The legs of a foam puppet turn on one straw across the hips. This part ties that straw to the lower end of the spine and helps to stop it turning.

Origin on the spine's axis; x down the spine, y across, z forward.
- Spine: 7.2 mm straw along x, ending at x = 13. The pelvis must twist about it by hand and stay put.
- Hip straw: 7.2 mm, parallel to y, at x = 7.5, z = -7.3.
- The pelvis's side walls carry the same straw and stand 30 mm apart inside.
- The pelvis's front wall is about 5.5 mm in front of the origin and may be touched.
- Turning both legs puts 48 mN m on the hip straw. This part takes half.
- No adhesive; 50 a year.

Two straws cross here, and they need different grips: the spine should turn under the hand, the hip straw shouldn't turn at all. A U of 2 mm EVA foam, curled over a warm form, gives each its own holes.

The web lies across the spine with a 6.35 mm punched hole, so the pelvis can twist against friction. The two ears have 5.5 mm holes for the hip straw. These are 1.7 mm tight, twice the squeeze, and I estimate 20 mN m from each. That makes 40 against the 24 asked, still to be tested.

At 29.4 mm wide, the U fills the space between the pelvis's walls with 0.3 mm a side, so the holes of both parts stand close together and the straw can't bend between them. Each ear is 12 mm wide with rounded ends and keeps about 3.2 mm of foam round its hole. The web runs 5.4 mm in front of the spine's axis, which leaves 2.2 mm of foam there.

The model, in CadQuery:

```python
"""Hip yoke."""

from math import pi, radians, cos, tan
import cadquery as cq

FOAM = 2  # closed-cell EVA craft foam
PIN_HOLE = 6.35
LOCK_HOLE = 5.5
CROSS = 7.3  # between the axes of two straws that cross
FOLD_R = 2  # inside radius of a tab's fold
TAB_OUT = FOLD_R + FOAM  # from a tab's root to its outer face
WRAP_EAR = 6
YOKE_WIDE, YOKE_FRONT, AXLE_X = 29.4, 5.4, 7.5  # the yoke lies between the pelvis's side walls and ties the hip straw to the spine

K_FACTOR = 0.38
neutral = FOLD_R + K_FACTOR * FOAM
allowance = pi / 2 * neutral
land = YOKE_WIDE / 2 - TAB_OUT  # half the flat of the crown

back, front, tip = -CROSS - WRAP_EAR, -CROSS + WRAP_EAR, AXLE_X + WRAP_EAR
root = land + allowance + 0.5  # in the flat blank
shoulder = land - 2


def slant(y):
    """The height of the blank's slanting edge, y from the middle of the flat blank."""
    return front + (root - y) * (YOKE_FRONT - front) / (root - shoulder)


def seen_from_axis(height):
    """The outline of the bend's part of the blank, projected from the bend's axis."""
    edge = []
    for k in range(17):
        y = allowance * k / 16
        edge.append((slant(land + y), height * tan((y - allowance / 2) / neutral)))
    plane = cq.Plane(origin=(FOLD_R, land, 0), xDir=(0, 0, 1), normal=(-1, 1, 0))
    return (
        cq.Workplane(plane)
        .workplane(offset=height)
        .moveTo(back - 1, edge[0][1])
        .lineTo(*edge[0])
        .spline(edge[1:], includeCurrent=True)
        .lineTo(back - 1, edge[-1][1])
        .close()
        .val()
    )


crown = (
    cq.Workplane("YZ", origin=(-FOAM, 0, 0))
    .polyline([
        (-land, back),
        (land, back),
        (land, slant(land)),
        (shoulder, YOKE_FRONT),
        (-shoulder, YOKE_FRONT),
        (-land, slant(land)),
    ])
    .close()
    .extrude(FOAM)
    .edges("|X").edges(">Z").fillet(3)
    .faces("<X").workplane(origin=(0, 0, 0)).hole(PIN_HOLE)
)

ear = (
    cq.Workplane("XZ", origin=(0, YOKE_WIDE / 2, 0))
    .polyline([
        (FOLD_R, back),
        (tip, back),
        (tip, front),
        (FOLD_R + 0.5, front),
        (FOLD_R, slant(land + allowance)),
    ])
    .close()
    .extrude(FOAM)
    .edges("|Y").edges(">X").fillet(5.5)
    .faces(">Y").workplane(origin=(AXLE_X, 0, -CROSS)).hole(LOCK_HOLE)
)

# the cut edges of the bend stay square to the sheet
heights = (FOLD_R * cos(radians(45)) / 2, TAB_OUT + 1)
wedge = cq.Solid.makeLoft([seen_from_axis(h) for h in heights], True)
bend = (
    cq.Workplane("XY", origin=(FOLD_R, land, back))
    .circle(TAB_OUT)
    .circle(FOLD_R)
    .extrude(YOKE_FRONT - back)
    .intersect(cq.Workplane(obj=wedge))
)

side = ear.union(bend)
result = crown.union(side).union(side.mirror("XZ"))
```
